- The fixed half of a prosthetic wrist, inside the mouth of a plastic forearm; the hand turns in it.
- Datum: its front face and the wrist's axis.
- Shell: ABS, bore 41.5 mm, with a rib 16 mm behind the datum. The part goes in from the front and must not turn.
- Hand spigot: runs in two flanged bushes, one at each end; bodies 21 mm outside and 3 mm long, flanges 25 mm.
- Friction brake: acts radially on the spigot, 8 mm behind the datum, through an 8.9 mm shoe. A hollow M10 × 1 screw sets it from outside.
- Stop pin on the hand: 4 mm, 15.8 mm from the axis, reaching 3 mm in. The hand must turn at least 150° between stops.
- Loads: 335 N on the front bush, 285 N on the rear, 210 N from the brake.
- Quantity: 1,000 a year.

The bushes want to be far apart, so the insert uses the full 16 mm up to the rib. It is turned from 7075 aluminium with a 21 mm bore, which seats both bushes in line. The outside is 41.35 mm, which leaves about 0.075 mm a side for glue at the rib end.

The stop is an arc slot, 7.6 mm wide, in which the pin travels 90° each way. I mill it right through, which also removes weight, as do two shorter windows on either side of the brake. They leave about 1.1 mm of wall outside and 1.5 mm inside.

The brake's hole lies between the bushes, on the solid side opposite the long slot. It is tapped M10 × 1 for 7 mm and goes on at 9 mm to the bore, where it guides the shoe. The screw's 210 N is then held in metal, not in the ABS shell.

The part in CadQuery (millimetres):

```python
"""Wrist insert. Carries a bush at each end and the brake between them. The stop pin runs in its long slot."""

import math
import cadquery as cq

WRIST_TURN = 90
LEAD = 0.3                             # lead-in chamfer on bores and shaft ends
SEAT_D = 41.5
WRIST_BUSH_OD = 21
INSERT_D = SEAT_D - 0.15
INSERT_L = 16
WRIST_PIN_R = 15.8
WRIST_PIN_D = 4
WRIST_SLOT_W = 7.6
WRIST_WINDOW = (40, 61)
BRAKE_M = 10
BRAKE_PITCH = 1
BRAKE_THREAD = 7


def polar(r, angle):
    """The point at a radius and an angle in degrees."""
    return r * math.cos(math.radians(angle)), r * math.sin(math.radians(angle))


def arc_slot(r, start, end, width):
    """The outline of a round-ended slot along an arc about the origin."""
    inner, outer, middle = r - width / 2, r + width / 2, (start + end) / 2
    return (
        cq.Workplane("XY")
        .moveTo(*polar(outer, start))
        .threePointArc(polar(outer, middle), polar(outer, end))
        .tangentArcPoint(polar(inner, end), relative=False)
        .threePointArc(polar(inner, middle), polar(inner, start))
        .tangentArcPoint(polar(outer, start), relative=False)
        .close()
    )


WRIST_SLOT_HALF = WRIST_TURN - 2 * math.degrees(math.asin((WRIST_SLOT_W - WRIST_PIN_D) / 4 / WRIST_PIN_R))
INSERT_SLOTS = [(90 - WRIST_SLOT_HALF, 90 + WRIST_SLOT_HALF), (270 - WRIST_WINDOW[1], 270 - WRIST_WINDOW[0]), (270 + WRIST_WINDOW[0], 270 + WRIST_WINDOW[1])]

body = (
    cq.Workplane("XY")
    .circle(INSERT_D / 2)
    .circle(WRIST_BUSH_OD / 2)
    .extrude(INSERT_L)
    .edges("%CIRCLE")
    .chamfer(LEAD)
)
for start, end in INSERT_SLOTS:
    body = body.cut(arc_slot(WRIST_PIN_R, start, end, WRIST_SLOT_W).extrude(INSERT_L))

# the brake's threaded hole, from the near side into the bore
body = (
    body.copyWorkplane(cq.Workplane("XZ", origin=(0, -INSERT_D / 2, INSERT_L / 2)))
    .cboreHole(BRAKE_M - BRAKE_PITCH, BRAKE_M, BRAKE_THREAD, INSERT_D / 2)
)

result = body
```
